Under a rover's deck, a small gear motor hangs upright and drives a spool shaft from below. This part holds the motor on four standoffs. Two are needed a year.

Datum: the plane of the standoffs' lower ends, on the shaft's axis; up is positive.

- Standoffs: 5.5 mm hexagons with M3 threads, at ±18 mm in both directions.
- The spool shaft, 12 mm across, turns with its end face at +0.5 mm. Apart from the motor's shaft, nothing may stand above the datum there.
- Motor: 16 mm across, with a centring boss 7 mm across and 1.5 mm high, and two M2 threads on a 6.5 mm radius.
- The motor's own shaft reaches 11 mm above its face, and must pass a set screw whose upper edge is at +6.5.
- Torque: 1 N m, when the motor's brake holds.

A flat plate does the job, laser-cut from 6061, with the motor's screw holes countersunk and the boss hole reamed to 7 mm, so that the motor is centred on the plate. The plate itself has 0.2 mm of play each way on the standoffs' screws, in 3.4 mm holes. These are therefore tightened only once the motor's shaft is in the spool shaft's 3 mm bore, which brings the motor onto the axis.

Its thickness is squeezed from two sides. The motor shaft is 11 mm long and has to pass +6.5, so anything over 4.5 mm loses the set screw. From the other side, the M2 heads lie partly under the turning shaft with only 0.5 mm to spare, so they must be sunk flush, which takes 1.2 mm. At 3 mm there is metal under the heads, and the motor shaft reaches +8.

The plate is 46 mm square with 4 mm corner radii, which leaves 5 mm from each standoff's centre to the edge. The standoffs stand 25.5 mm from the axis, so 1 N m puts only about 10 N on each.

The part in build123d (millimetres):

```python
"""Motor plate. z = 0 is its underside, where the motor sits; the datum, at the standoffs' lower ends, is its top, z = 3."""

import math
from collections import namedtuple
from build123d import *

def sin(angle):
    return math.sin(math.radians(angle))


def cos(angle):
    return math.cos(math.radians(angle))


def ring(radius, count, start=0, centre=(0, 0)):
    """Points on a bolt circle."""
    return [(centre[0] + radius * cos(start + 360 * k / count), centre[1] + radius * sin(start + 360 * k / count)) for k in range(count)]


UP = (0, 0, 1)
DOWN = (0, 0, -1)
SIDES = (-1, 1)  # left, right
CLEAR = {2: 2.4, 2.5: 2.9, 3: 3.4, 4: 4.5, 5: 5.5}
SUNK = 2.24  # ISO 10642 head over thread diameter
STANDOFF_AT = 18
MOTOR_PLATE_W = 46
MOTOR_PLATE_T = 3
REEL_MOTOR = (16, 42, 7, 3, 11, 6.5, 2)  # diameter, length, boss, shaft, shaft length, bolt radius, bolts
Drilled = namedtuple("Drilled", "at along d depth tap tap_depth countersink ream blind", defaults=(0, 0, 0, 0, False))


def sunk(thread, at, along, depth):
    return Drilled(at, along, CLEAR[thread], depth, countersink=round(SUNK * thread, 2))


def reamed(d, at, along, depth):
    return Drilled(at, along, d, depth, ream=d)


def drill(holes):
    """Cuts a table of holes into the part that is being built."""
    tools = []
    for hole in holes:
        mouth = hole.tap or hole.d
        side = [(hole.countersink / 2, 0), (mouth / 2, (hole.countersink - mouth) / 2)] if hole.countersink else [(mouth / 2, 0)]
        if hole.tap and hole.tap_depth < hole.depth:
            side += [(hole.tap / 2, hole.tap_depth), (hole.d / 2, hole.tap_depth), (hole.d / 2, hole.depth)]
        else:
            side += [(mouth / 2, hole.depth)]
        section = Face(Wire.make_polygon([(r, 0, z) for r, z in [(0, 0), *side, (0, hole.depth)]]))
        tools.append(Plane(hole.at, z_dir=hole.along).location * Solid.revolve(section, 360, Axis.Z))
    add(tools, mode=Mode.SUBTRACT)


STANDOFFS = [(x * STANDOFF_AT, y * STANDOFF_AT) for x in SIDES for y in SIDES]
REEL_MOTOR_BOLTS = ring(REEL_MOTOR[5], REEL_MOTOR[6], 90)
MOTOR_PLATE_HOLES = [sunk(2, (x, y, MOTOR_PLATE_T), DOWN, MOTOR_PLATE_T) for x, y in REEL_MOTOR_BOLTS] + [reamed(REEL_MOTOR[2], (0, 0, 0), UP, MOTOR_PLATE_T)]

with BuildPart() as plate:
    with BuildSketch():
        RectangleRounded(MOTOR_PLATE_W, MOTOR_PLATE_W, 4)
        with Locations(*STANDOFFS):
            Circle(CLEAR[3] / 2, mode=Mode.SUBTRACT)
    extrude(amount=MOTOR_PLATE_T)
    drill(MOTOR_PLATE_HOLES)

result = plate.part
```
